- Holds a small servo motor in a robot and lets its belt be tightened.
- Datum: the motor's axis; x toward the driven pulley.
- Motor: 60 mm square face, 50 mm pilot 3 mm high, four holes for M4 on a 70 mm circle, flange 8 mm thick. It is screwed on from its own side.
- Robot link: two M5 threads at x 20, 76 mm apart, on flat pads. Their screws are of class 10.9, each with a 10 mm washer under its head.
- The motor must shift by 4 mm each way along x, then stay put.
- Belt pull on the shaft: about 300 N at peak.
- The plate is reached from one side only, with a hex key.
- Dry, closed room. Three in each robot, so 2,400 a year.

A flat plate does the whole job, so it is cut from 4 mm steel by laser and then tapped, with no bends. All three drives can use it because their motors share one face.

The body is 60 mm square like the motor, with a 50.3 mm hole that centres the pilot. The M4 threads are in the plate itself, which saves four nuts. M4 × 12 screws pass the 8 mm flange and fill the 4 mm of thread.

An ear 88 mm long crosses the body at x 20. Its two slots are 5.5 mm wide and give 8 mm of travel. Moving in by 4 mm slackens the loop by about 8 mm for fitting the belt; pulling out tightens it. Two M5 screws at about 9 kN each hold 2 × 9 × 0.15 = 2.7 kN by friction, nine times the belt's pull.

The part in build123d (millimetres):

```python
"""Motor plate. It is pulled toward -x, away from the driven pulley, with a spring balance to tighten the belt"""

import math
from collections import namedtuple
from build123d import *

CLEAR = {3: 3.4, 4: 4.5, 5: 5.5, 6: 6.6, 8: 9, 10: 11, 14: 15.5}
Motor = namedtuple("Motor", "watts torque side corner length pilot pilot_h pcd screw flange shaft shaft_l key key_l plug grams")
MOTOR_200 = Motor(200, 0.64, 60, 80, 95, 50, 3, 70, 4, 8, 14, 30, 5, 20, "Mini-Fit 2x3", 1200)
PLATE_T, PLATE_EAR, PLATE_SLOT = 4, (20, 38), 8  # slotted motor plate


def polar(r, angle, x=0, y=0):
    return x + r * math.cos(math.radians(angle)), y + r * math.sin(math.radians(angle))


def ring(pcd, count, start=0):
    return [polar(pcd / 2, start + 360 * k / count) for k in range(count)]


MOTOR_PLATE_TAPS = ring(MOTOR_200.pcd, 4, 45)

x, y = PLATE_EAR
with BuildPart() as plate:
    with BuildSketch() as shape:
        RectangleRounded(MOTOR_200.side, MOTOR_200.side, 7)
        with Locations((x, 0)):
            RectangleRounded(22, 2 * y + 12, 5)
        Circle(MOTOR_200.pilot / 2 + 0.15, mode=Mode.SUBTRACT)
        with Locations((x, y), (x, -y)):
            SlotCenterToCenter(PLATE_SLOT, CLEAR[5], mode=Mode.SUBTRACT)
        with Locations(*MOTOR_PLATE_TAPS):
            Circle(MOTOR_200.screw / 2, mode=Mode.SUBTRACT)
    extrude(shape.sketch, PLATE_T)

result = plate.part
```
